We need the lamination for a twelve-tooth, ten-pole servomotor stator, 1,284,000 a year. The field alternates at up to 250 Hz.

All sizes are from the shaft axis. Outside, an aluminium housing with a 170 H6 bore is shrunk on at 150 °C, and it must still grip at 110 °C. Inside, the banded rotor turns at 103.6 diameter. Every tooth takes its own coil of 1.5 mm wire, 18.9 deep along the tooth and reaching 14.1 to each side of the tooth's middle. A 0.35 film lines the slot all round, and a 0.8 wedge closes it. End insulators locate by four pegs, 2.8 by 2, on a 160.6 circle behind the teeth at 0, 90, 180 and 270°. A 4 mm dowel, centred 85.7 out at 30°, guides the stack into the housing.

At 250 Hz eddy losses call for thin sheet, so this is 0.35 in M270-35A, stamped in a progressive die.

The outside is 170.25 ±0.06. Aluminium outgrows steel by about 0.145 at 110 °C, and even the smallest sheet in the widest bore keeps 0.02 of grip. The 105 bore leaves 0.7 to the rotor's band.

Teeth are 15 wide and parallel, so the coil lies flat on them. The slot is 20.4 deep along the tooth: 18.9 of coil, two films and the wedge. Its floor runs square to each tooth, which leaves 7.1 of yoke at the slot's middle. That is about half a tooth, and a tooth's flux splits two ways.

The 3.6 mouth lets the wire in. Peg holes of 3 sit behind teeth, where the yoke is deeper, and a notch in the rim clears the dowel by 0.1.

The model, in FreeCAD:

```python
"""Stator sheet."""

import math
import FreeCAD as App
import Part
from FreeCAD import Vector

STATOR_D, STATOR_BORE, SHRINK = 170, 105, 0.25  # the housing goes on at 150 C; at 110 C in service 0.1 of the grip is left
SHEET_T = 0.35
TEETH, TOOTH_W, SLOT_FLOOR, SLOT_ROOF, SLOT_MOUTH = 12, 15, 75.4, 55, 3.6
PITCH = 360 / TEETH
PEG_CIRCLE, PEG_HOLE = 160.6, 3
DOWEL, DOWEL_ANGLE, DOWEL_PLAY = (4, 30), 30, 0.1  # at the mouth of the stator's seat, where it guides the stack by its notch
DOWEL_SUNK = 0.7
LINER_T = 0.35
LINER_R = 0.65

Z = Vector(0, 0, 1)


def polar(r, angle):
    return r * math.cos(math.radians(angle)), r * math.sin(math.radians(angle))


PEGS = [polar(PEG_CIRCLE / 2, 90 * k) for k in range(4)]
DOWEL_AT = polar(STATOR_D / 2 + DOWEL_SUNK, DOWEL_ANGLE)


def slot_corners():
    """A slot about +x, from one end of its roof over the floor to the other."""
    c, s = polar(1, PITCH / 2)
    flank, floor = TOOTH_W / 2, SLOT_FLOOR
    side = [(SLOT_ROOF, (SLOT_ROOF * s - flank) / c), (floor * c + flank * s, floor * s - flank * c)]
    return [*[(x, -y) for x, y in side], (floor / c, 0), *side[::-1]]


def upright_edges(shape):
    return [e for e in shape.Edges if e.BoundBox.ZLength > SHEET_T / 2]


def slots():
    points = [Vector(x, y, 0) for x, y in slot_corners()]
    one = Part.Face(Part.makePolygon(points + points[:1])).extrude(Vector(0, 0, SHEET_T))
    one = one.makeFillet(LINER_R + LINER_T, [e for e in upright_edges(one) if e.CenterOfMass.x > SLOT_ROOF + 1])
    one = one.makeFillet(0.3, [e for e in upright_edges(one) if e.CenterOfMass.x < SLOT_ROOF + 0.01])
    mouth = Part.makeBox(6, SLOT_MOUTH, SHEET_T, Vector(STATOR_BORE / 2 + 1 - 3, -SLOT_MOUTH / 2, 0))
    one = one.fuse(mouth).removeSplitter()
    return [one.rotated(Vector(), Z, PITCH / 2 + k * PITCH) for k in range(TEETH)]


# the seams of the rim and the bore lie in the notch and in a slot mouth
disc = Part.makeCylinder((STATOR_D + SHRINK) / 2, SHEET_T).rotated(Vector(), Z, DOWEL_ANGLE)
bore = Part.makeCylinder(STATOR_BORE / 2, SHEET_T).rotated(Vector(), Z, PITCH / 2)
pegs = [Part.makeCylinder(PEG_HOLE / 2, SHEET_T, Vector(x, y, 0)) for x, y in PEGS]
notch = Part.makeCylinder((DOWEL[0] + DOWEL_PLAY) / 2, SHEET_T, Vector(*DOWEL_AT, 0))

sheet = disc.cut(bore).cut([*slots(), *pegs, notch])

result = sheet
Part.show(result)
```
